Pressing this part with 3 to 10 N must free a drive tray's handle; let go, it must be ready to catch the handle again when that is pushed shut. All in mm: x across, y rearward from the handle's face, z from mid-height.

It turns on a vertical pin at (37, 2.8), which springs out to 2.2 between its bearings. The bezel's window ends at x 39.65 and z ±9.85; the handle's end borders it at x 22.6. Behind the bezel's front wall, whose outer face is at y -0.6 and inner face at y 1.4, there is room to z ±11.

The handle's lip has its catching face from (18.7, 11.1) to (20.2, 13.9), up to z ±9.9, and opens almost straight forward. A pull on the handle brings up to 58 N there, square to the face, and must not release it.

A coil spring, 4.5 inside and 5.5 outside, stands on a steel plate at y 18.1, x 29.6, z 0, and pushes forward with about 4 N. The plate may serve as a stop. Annual quantity 200,000.

The catching face lies square to the line from the pin, about 20 mm away. A hook with a matching face passes the 58 N straight to the pin, so a pull has no moment to open it.

Face, hook and hinge are one PC-ABS moulding. Two webs, 2 mm thick, run from hinge to hook above and below the spring. The hook overlaps the lip by 2.4 mm. The button turns 10 degrees, 3.5 mm at the hook, until its toes meet the plate, and so clears the lip by 1 mm. On closing, the lip rides up a ramp in front of the hook and pushes it aside.

The finger ring is 5.4 mm from the pin and the spring 7.4 mm, so 4 N in the spring asks 5.5 N of the finger. A 3.2 mm boss centres the spring. Two pads behind the bezel's wall stop the return. The hinge eyes are 2.35 mm, free on the sprung pin.

The model, in FreeCAD:

```python
"""Button."""

import FreeCAD as App
import Part
from FreeCAD import Vector
from math import asin, cos, degrees, radians, sin, tan

HALF_H = 13.75
BACK_Y = 19
DRAFT = 1
WALL = 2
T = 0.91
WEB_Y = BACK_Y - T
FACE_Y = -0.6
INNER_Y = FACE_Y + WALL
SHELF_Z = 11.4
BUTTON_X0 = 23.8
BUTTON_X1 = 39.4
BUTTON_Z = 9.6
RING_D = 6.2
RING_BORE = 4
HINGE = (37, 2.8)
PRESS = 10
HINGE_EYE = 2.35
CATCH_R, NOSE_ANGLE, BARB_ANGLE = 20, 153.5, 146.5  # the hook's face is square to the hinge, so the handle's pull can't open it
SPRING_X = 29.6
SEAT_D = 3.2


def polar(centre, r, angle):
    return centre[0] + r * cos(radians(angle)), centre[1] + r * sin(radians(angle))


def outline(y, inset):
    """Rounded outline of the face at y, drawn in by inset."""
    x0, x1, z = BUTTON_X0 + 0.6, BUTTON_X1 - 0.6, BUTTON_Z - 0.6
    corners = []
    for centre, start in (((x1, z), 0), ((x0, z), 90), ((x0, -z), 180), ((x1, -z), 270)):
        points = [polar(centre, 0.6 - inset, start + a) for a in (0, 45, 90)]
        corners.append([Vector(px, y, pz) for px, pz in points])
    edges = []
    for i, corner in enumerate(corners):
        edges.append(Part.LineSegment(corners[i - 1][2], corner[0]).toShape())
        edges.append(Part.Arc(*corner).toShape())
    return Part.Wire(edges)


def drafted_block(x0, x1, z0, z1, height):
    """Block that stands on the face's inside and narrows towards the back."""
    d = height * tan(radians(DRAFT))
    return Part.makeWedge(x0, INNER_Y, z0, z0 + d, x0 + d,
                          x1, INNER_Y + height, z1, z1 - d, x1 - d)


NOSE, RAMP_FOOT = polar(HINGE, CATCH_R, NOSE_ANGLE), (BUTTON_X0, INNER_Y)
TOE_ANGLE = 180 - degrees(asin((WEB_Y - HINGE[1]) / CATCH_R))  # where the pressed button meets the front plate

toe = polar(HINGE, CATCH_R, TOE_ANGLE + PRESS)
lug_y, middle = HINGE[1] + 2.6, (BUTTON_X0 + BUTTON_X1) / 2
plan = [RAMP_FOOT, (BUTTON_X1, INNER_Y), (BUTTON_X1, lug_y - 1.2), (BUTTON_X1 - 1.2, lug_y), polar(toe, 1.2, PRESS),
        toe, polar(HINGE, CATCH_R, BARB_ANGLE), NOSE]

face = Part.makeLoft([outline(INNER_Y, 0), outline(FACE_Y, WALL * tan(radians(DRAFT)))], True, True)

# all behind the face
web = drafted_block(10, 45, BUTTON_Z - WALL, BUTTON_Z, 16)  # one web from hinge to hook
stop = drafted_block(25, 29, BUTTON_Z - 1, SHELF_Z - 0.5, WALL)  # stop behind the bezel's wall
profile = Part.Face(Part.makePolygon([Vector(x, y, 0) for x, y in plan + plan[:1]]))
webs = (
    web.fuse(stop)
    .common(profile.extrude(Vector(0, 0, HALF_H)))
    .cut(Part.makeCylinder(HINGE_EYE / 2, HALF_H, Vector(*HINGE, 0)))
)
other_webs = webs.mirror(Vector(0, 0, 0), Vector(0, 0, 1))

seat = Part.makeCone(SEAT_D / 2, SEAT_D / 2 - 2.5 * tan(radians(5)), 2.5,
                     Vector(SPRING_X, INNER_Y, 0), Vector(0, 1, 0))

front = Vector(middle, FACE_Y, 0)
slope = 0.25 * tan(radians(20))
ring = (
    Part.makeCone(RING_D / 2, RING_D / 2 - slope, 0.25, front, Vector(0, -1, 0))
    .cut(Part.makeCone(RING_BORE / 2, RING_BORE / 2 + slope, 0.25, front, Vector(0, -1, 0)))
)

result = face.multiFuse([webs, other_webs, seat, ring]).removeSplitter()
Part.show(result)
```
